A toy robot rolls on wheels hidden in its feet. This is the right foot's half toward the other foot. x runs from the seam toward that foot; (y back, z above the floor).

- Outer half: seam y -42 to 47.5 near the floor, -19 to 36 at z 33.8, as the top is rounded down to the toe. Half tabs rise on the seam before and behind the shin: y -16 to -12.6 up to z 47.5, and y 33 to 36 up to z 44. Bosses of 5 mm enter 1 mm at (-36.3, 14.5) and (31.6, 28.5); 2.3 x 8 screws from this side.
- Wheels, 24 x 11 mm, at y -20.5 and 29, z 12. The front one's 2 mm axle turns here and ends at x 11.5.
- Gear drive: back at x 14.7. Bosses of 4.9 mm reach x 16.2 at (3.4, 9.6) and (29, 12). It rises through the top, y -1 to 22.
- Shin cheek: radius 7, x 15.9 to 17.7, hole 6.2 at (19.5, 34.5); 20 N.
- Toe dome, 15.6 x 19.5, at (-25.5, 30.3), tilted 13°; its lug, 8 x 1.2, reaches x 10.
- The other foot passes: stay within x 28.
- Front wheel load: 25 N.
- 200,000 a year.

Everything in the foot has to be located by the time the halves close, so this ABS moulding carries a seat for each neighbour, all drawn along x.

The drive's two bosses enter cups with 5.15 mm bores. Two cups 26 mm apart stop it turning under the wheel's torque, without a screw. The front axle runs in a 2.3 mm bore in a boss that ends at x 5.8, 0.3 mm from the wheel.

The sole lies 1.8 mm above the floor, and its openings give the wheels room on every side. At the ankle a hollow 6 mm peg stands from a round of 9.6 mm radius and enters the shin's cheek. On a 1.8 mm wall, 20 N gives 1.9 MPa. The dome's lug is caught in a pocket under the top.

The side reaches about 22 mm from the seam, so the feet pass without touching. Screw heads sink into wells on this side, out of sight.

The model, in CadQuery:

```python
"""Right foot inner."""

import math
import cadquery as cq

WALL = 1.8
DRAFT, FINE_DRAFT, CORE_DRAFT, SKIN_DRAFT = 1.0, 0.7, 0.55, 2.0  # on walls, on bosses and ribs, in bores, at the seams of the skin
GAP = 0.12  # round a piece that lies in a seat
CLEAR_D, BOSS_D, WELL_D, WELL_BOSS_D = 2.6, 5.0, 4.8, 7.4
SEAT, SPIGOT = 2.6, 1.0  # from a joint's face to the screw's head, and how far a boss enters its mate
AXLE_BORE = 2.3
ANKLE = (19.5, 34.5)
WHEEL_D, WHEEL_W = 24, 11
IDLER, AXLE = (-20.5, WHEEL_D / 2), (29, WHEEL_D / 2)
SOLE_Z, DECK_Z = 1.8, 33.8
FOOT = [(SOLE_Z, -39, 47.5, 20.4, 2.8, 7), (10, -39.5, 46.5, 20.5, 2.8, 6.5), (19, -39, 43.5, 20.4, 2.7, 5.6), (27, -37.5, 39.5, 20.1, 2.6, 4.6), (DECK_Z, -36, 37, 19.8, 2.5, 4.4)]
FOOT_ENDS = (2.4, 2, 1.2, 1.4), (7, 17, 2.5, 4)
TOE_CAP = [(SOLE_Z + 0.7, -41.7, 15, 21.8, 2.9, 2.2), (9, -42, 15, 22.2, 2.9, 2.2), (19.5, -41, 11, 22, 2.85, 2.2)]
TOE_CAP_ENDS = (4, 2.2, 2.2, 2.2), (2, 1, 1, 1)
INSTEP = [(29, -17.5, -12.6, 11.5, 3.5, 4.5), (35, -16, -12.6, 9.8, 3.5, 4.5), (39, -15.3, -12.6, 8.6, 3.5, 4.5), (47.5, -14.9, -12.5, 7.5, 3.5, 4.5)]
HEEL_TAB = [(29, 32.9, 37, 11, 4.5, 3.5), (35, 32.8, 36, 10, 4.5, 3.5), (44, 32.7, 35.1, 8, 4.5, 3.5)]
TAB_ENDS = None, (4, 0.4, 0.4, 3.5)
ANKLE_R, ANKLE_X, ANKLE_CHEEK_R, ANKLE_PEG_D = 9.6, (17.9, 22.3), 7, 6
DOME, DOME_SIZE, DOME_TILT = (-25.5, 30.3), (15.6, 19.5, 6.8), 13
FOOT_SCREWS = [(-36.3, 14.5), (31.6, 28.5)]
CASE_TOP = 14.7
CASE_SCREW = (3.4, 9.6)


def slope(degrees):
    return math.tan(math.radians(degrees))


def drafted(d, depth):
    """The radius of a bore at a depth from its mouth."""
    return d / 2 - abs(depth) * slope(CORE_DRAFT)


def block(y0, y1, z0, z1, start, end, draft=DRAFT):
    """A rectangle drawn from one x to another, narrowing on its way by the draft (widening, if that is negative)."""
    wide, high, shrink = y1 - y0, z1 - z0, 2 * (end - start) * slope(draft)
    return (
        cq.Workplane("YZ", origin=(start, (y0 + y1) / 2, (z0 + z1) / 2))
        .rect(wide, high)
        .workplane(offset=end - start)
        .rect(wide - shrink, high - shrink)
        .loft(ruled=True)
    )


def turning(at, profile):
    """A profile of (radius, x), revolved about the x direction through a point (y, z)."""
    plane = cq.Plane(origin=(0, *at), xDir=(0, 0.6, 0.8), normal=(0, 0.8, -0.6))
    return cq.Workplane(plane).polyline(profile).close().revolve(360, (0, 0), (0, 1))


def post(at, d, start, end, draft=DRAFT):
    """A round post of diameter d at its start, narrowing toward its end by the draft."""
    return turning(at, [(0, start), (d / 2, start), (d / 2 - (end - start) * slope(draft), end), (0, end)])


def bisect(values, place):
    """How many of the rising values lie at or before a place."""
    return sum(v <= place for v in values)


def running(steps):
    """The running total of the steps, from 0."""
    totals = [0]
    for step in steps:
        totals.append(totals[-1] + step)
    return totals


def blend(rows, place):
    """The row at any place, on curves that pass through the given rows and never overshoot them."""
    rates = [[(v - u) / (b[0] - a[0]) for u, v in zip(a, b)] for a, b in zip(rows, rows[1:])]
    slopes = [rates[0], *([2 * p * q / (p + q) if p * q > 0 else 0 for p, q in zip(a, b)] for a, b in zip(rates, rates[1:])), rates[-1]]
    k = min(max(bisect([r[0] for r in rows], place) - 1, 0), len(rows) - 2)
    h = rows[k + 1][0] - rows[k][0]
    t = min(max((place - rows[k][0]) / h, 0), 1)
    return [(1 + 2 * t) * (1 - t) ** 2 * a + t * (1 - t) ** 2 * h * p + t * t * (3 - 2 * t) * b + t * t * (t - 1) * h * q for a, b, p, q in zip(rows[k], rows[k + 1], slopes[k], slopes[k + 1])]


def stations(rows, ends, inset):
    """Rows for a loft: set in by inset, rounded at the ends, and closer together where the outline turns."""
    first, last = (rows[k][0] + way * (inset if ends[k] else -inset) for k, way in ((0, 1), (-1, -1)))
    fine = []
    for k in range(241):
        place = first + (last - first) * (1 - math.cos(math.pi * k / 240)) / 2
        row, before, after = (blend(rows, place + d) for d in (0, -1, 1))
        shrink = [inset * math.hypot(1, (after[i] - before[i]) / (after[0] - before[0] or 1)) for i in (1, 2, 3)]
        for end, gone in zip(ends, (place - first, last - place)):
            if end and gone < (length := max(end[0] - inset, 0.6)):
                fall = 1 - math.sqrt(1 - (0.99 * (1 - gone / length)) ** 2)
                shrink = [s + max(e - inset, 0.15) * fall / 0.86 for s, e in zip(shrink, end[1:])]
        fine.append((place, row[1] + shrink[0], row[2] - shrink[1], row[3] - shrink[2], *row[4:]))
    steps = [max(math.hypot(b[0] - a[0], b[i] - a[i]) for i in (1, 2, 3)) for a, b in zip(fine, fine[1:])]
    angles = [[math.atan2(b[i] - a[i], b[0] - a[0]) for i in (1, 2, 3)] for a, b in zip(fine, fine[1:])]
    turns = [0, *(max(abs(q - p) for p, q in zip(a, b)) for a, b in zip(angles, angles[1:]))]
    places = running(steps)
    gaps = [min(6, 0.3 * s / max(t, 1e-9)) for s, t in zip(steps, turns)]
    gaps = [min(max(g, 0.4) + 0.35 * abs(p - q) for g, q in zip(gaps, places)) for p in places[:-1]]
    run = running(s / g for s, g in zip(steps, gaps))
    count, out = max(round(1.6 * run[-1]), 36), []
    for k in range(count + 1):
        here = run[-1] * k / count
        i = min(bisect(run, here), 240)
        out.append([p + (q - p) * (here - run[i - 1]) / (run[i] - run[i - 1]) for p, q in zip(fine[i - 1], fine[i])])
    return out


def skin(rows, ends=(None, None), inset=0.0):
    """Half of a sculpted body, lofted upward through rows. It leans in from the parting all round, for draft."""
    rows, lean, past, wires = stations(rows, ends, inset), slope(SKIN_DRAFT), 0.3, []
    middle, reach = (rows[0][0] + rows[-1][0]) / 2, (rows[-1][0] - rows[0][0]) / 2
    for place, low, high, height, *fullness in rows:
        def point(across, up):
            return cq.Vector(up, across, place - lean * up * 0.6 * (place - middle) / reach)

        crest, edges = (low + high) / 2, []
        for edge, n in zip((low, high), fullness):
            f = (8 * 2 ** (-1 / n) - 4) / 3
            side = edge + math.copysign(min(lean * height, 0.3 * abs(crest - edge)), crest - edge)
            edges.append(cq.Edge.makeBezier([point(edge, -past), point(edge + (side - edge) * f, height * f), point(crest + (side - crest) * f, height), point(crest, height)]))
        edges.append(cq.Edge.makeLine(point(low, -past), point(high, -past)))
        wires.append(cq.Wire.assembleEdges(edges))
    beyond = cq.Workplane("YZ").rect(200, 200).extrude(-5)
    return cq.Workplane(obj=cq.Solid.makeLoft(wires)).cut(beyond)


def tube(at, d, bore, start, end=32):
    """A hollow boss that stands from a wall, with its tip at start and a lead-in there."""
    lead = min(0.3, (d - bore) / 5)
    return turning(at, [(bore / 2, start + lead), (bore / 2 + lead, start), (d / 2, start), (d / 2 + (end - start) * slope(FINE_DRAFT), end), (drafted(bore, end - start), end)])


def well_boss(at):
    return post(at, WELL_BOSS_D, -0.1, 32, -FINE_DRAFT)


def well(at):
    """What is cut from a well boss: the socket for its mate, the screw's hole and the well for the head."""
    socket, head = BOSS_D / 2 + 0.1, WELL_D / 2
    return turning(at, [(0, -0.2), (socket + 0.3, -0.2), (socket, 0.3), (socket - 0.02, SPIGOT), (CLEAR_D / 2, SPIGOT), (CLEAR_D / 2, SEAT), (head, SEAT), (head + 30 * slope(FINE_DRAFT), 32), (0, 32)])


DOME_LUG = (DOME_SIZE[0] + 4.4, 8, 1.2)


def dome_place(body):
    return body.rotate((0, 0, 0), (1, 0, 0), DOME_TILT).translate((0, *DOME))


def foot_body(w=0.0):
    foot = skin(FOOT, FOOT_ENDS, w).union(skin(TOE_CAP, TOE_CAP_ENDS, w))
    if not w:
        foot = foot.union(skin(INSTEP, TAB_ENDS)).union(skin(HEEL_TAB, TAB_ENDS))
    return foot.union(post(ANKLE, 2 * (ANKLE_R - w), 0, ANKLE_X[1] - w))


def foot_notches():
    """Openings for the wheels, the drive and the dome, and room for the shin's cheeks."""
    y, z = ANKLE
    dome_hole = (
        cq.Workplane("XY", origin=(0, 0, -DOME_LUG[2] - 0.1))
        .ellipse(DOME_SIZE[0] / 2 + GAP, DOME_SIZE[1] / 2 + GAP)
        .extrude(8)
    )
    return [
        *(block(at[0] - 9.8, at[0] + 9.8, 0, SOLE_Z + WALL + 1.2, -0.1, WHEEL_W / 2 + 0.6) for at in (IDLER, AXLE)),
        block(-2.2, y + 4, DECK_Z - 2.4, DECK_Z + 1, -0.1, CASE_TOP + 0.4),
        block(y - 11.5, y + 11.5, DECK_Z + 0.1, z + 12, -0.1, ANKLE_X[0]),
        post(ANKLE, 2 * ANKLE_CHEEK_R + 1.2, -0.1, ANKLE_X[0]),
        block(y - 11, y + 9, z - 11, DECK_Z - WALL - 0.4, -0.1, CASE_TOP + 0.4),
        dome_place(dome_hole),
    ]


def dome_pocket():
    wide, long, thick = DOME_LUG
    return dome_place(
        cq.Workplane("YZ", origin=(5, 0, -thick / 2))
        .rect(long + 2 * GAP, thick + 2 * GAP)
        .extrude(wide / 2 + 0.2 - 5)
    )


def make_right_foot_inner():
    inside = [well_boss(at) for at in FOOT_SCREWS]
    inside.append(tube(IDLER, BOSS_D, AXLE_BORE, WHEEL_W / 2 + 0.3))
    _, long, thick = DOME_LUG  # the dome's lug lies in a pocket under the deck
    inside.append(dome_place(block(-long / 2 - 1.3, long / 2 + 1.3, -thick - 1.3, 2.5, DOME_SIZE[0] / 2 + 0.3, 32, -FINE_DRAFT)))
    inside += [tube(at, BOSS_D + 2.4, BOSS_D + 0.15, CASE_TOP + 0.05) for at in (CASE_SCREW, AXLE)]

    room = foot_body(WALL)
    for feature in inside:
        room = room.cut(feature)

    half = foot_body()
    for notch in foot_notches():
        half = half.cut(notch)
    half = half.cut(room).cut(dome_pocket())

    half = half.union(turning(ANKLE, [(ANKLE_PEG_D / 2 - 1.4, CASE_TOP + 1), (ANKLE_PEG_D / 2 - 0.3, CASE_TOP + 1), (ANKLE_PEG_D / 2 - 0.03, CASE_TOP + 1.3), (ANKLE_PEG_D / 2, ANKLE_X[0]), (ANKLE_PEG_D / 2 + 0.9, ANKLE_X[0]), (ANKLE_PEG_D / 2 + 0.95, ANKLE_X[1] - 1), (ANKLE_PEG_D / 2 - 1.5, ANKLE_X[1] - 1)]))
    for at in FOOT_SCREWS:
        half = half.cut(well(at))
    top = ANKLE_X[1]
    return half.cut(turning(ANKLE, [(0, top + 0.1), (0, top - 0.5), (5.8, top - 0.5), (6.6, top + 0.1)]))


result = make_right_foot_inner()
```
